Both of the rider's feet rest on this plate at the lower end of a wheelchair's single, central leg tube. The tube ends in a steel bracket that lies on top of the plate, between the feet.

Datum: the tube's axis, x toward the toes. The bracket reaches from x −22 to 88 and is 80 wide and 5 thick. It has four holes for M6 × 25 screws at x −5 and 72, y ±28; the screws come from above.

The rider may push down with 500 N, even with one foot alone, about 98 mm from the middle. The plate tips up 15° at the toes with the seat upright, and 48° with it reclined; pads behind the calves keep the feet from sliding back. Shoes may be wet, and the underside can brush over kerbs and stair edges, so nothing should catch there. Two plates a year.

A plate that brushes over edges should slide and not dent, so I choose HDPE, routed from 20 mm sheet. It is 228 long and 280 wide, which leaves 100 mm for a foot on each side of the bracket. The corners have a radius of 25.

One foot with 500 N, 70 mm outside the screws, gives 35 N m. Across the screw line, less the nut pockets, that is 35,000 / 13,000 = 2.7 MPa, about a tenth of what HDPE bears.

The nuts sit in pockets 16 wide and 10.6 deep from below, each on an M6 washer of 12 × 1.6. A lock nut 7 high stays 2 mm inside and the screw ends level with the underside, so nothing catches.

Without washers, the nuts would bear on too little HDPE. One foot levers the plate about the bracket's far edge and pulls on the two near screws with 500 × 138 / 68 = 1,015 N, most of it on the front one. On a nut's 44 mm² that is up to 23 MPa, and HDPE yields at about 25. A washer's 79 mm² bring the pressure down to 13 MPa.

Four grooves on each side, 7 wide and 2 deep, run lengthwise under the feet to drain wet soles and stop them slipping sideways. They begin outside the bracket. Pockets and grooves lie on opposite faces, so the plate is turned over once.

CAD program (CadQuery, mm):

```python
"""Footplate."""

import cadquery as cq

CLEAR = {3: 3.4, 4: 4.5, 5: 5.5, 6: 6.6, 8: 9, 10: 11, 12: 13}  # ISO 273 clearance holes
FOOT_L = 228
FOOT_W = 280
FOOT_T = 20
FOOT_HEEL = 22
FOOT_SCREWS = [(x, y) for x in (-5, 72) for y in (-28, 28)]
FOOT_GROOVES, FOOT_NUT_SINK = (62, 80, 98, 116), 10.6  # each lock nut sits on a washer


def both(size):
    return (-size, size)


def make_footplate():
    middle = FOOT_L / 2 - FOOT_HEEL
    plate = (
        cq.Workplane("XY", origin=(middle, 0, 0))
        .rect(FOOT_L, FOOT_W)
        .extrude(FOOT_T)
        .edges("|Z")
        .fillet(25)
    )
    grooves = (  # grooves against slipping
        cq.Workplane("XY", origin=(middle, 0, FOOT_T))
        .pushPoints([(0, y) for groove in FOOT_GROOVES for y in both(groove)])
        .slot2D(FOOT_L - 40, 7)
        .extrude(-2)
    )
    underside = cq.Plane(origin=(0, 0, 0), xDir=(1, 0, 0), normal=(0, 0, -1))
    return (
        plate.cut(grooves)
        .copyWorkplane(cq.Workplane(underside))
        .pushPoints(FOOT_SCREWS)
        .cboreHole(CLEAR[6], 16, FOOT_NUT_SINK)
    )


result = make_footplate()
```
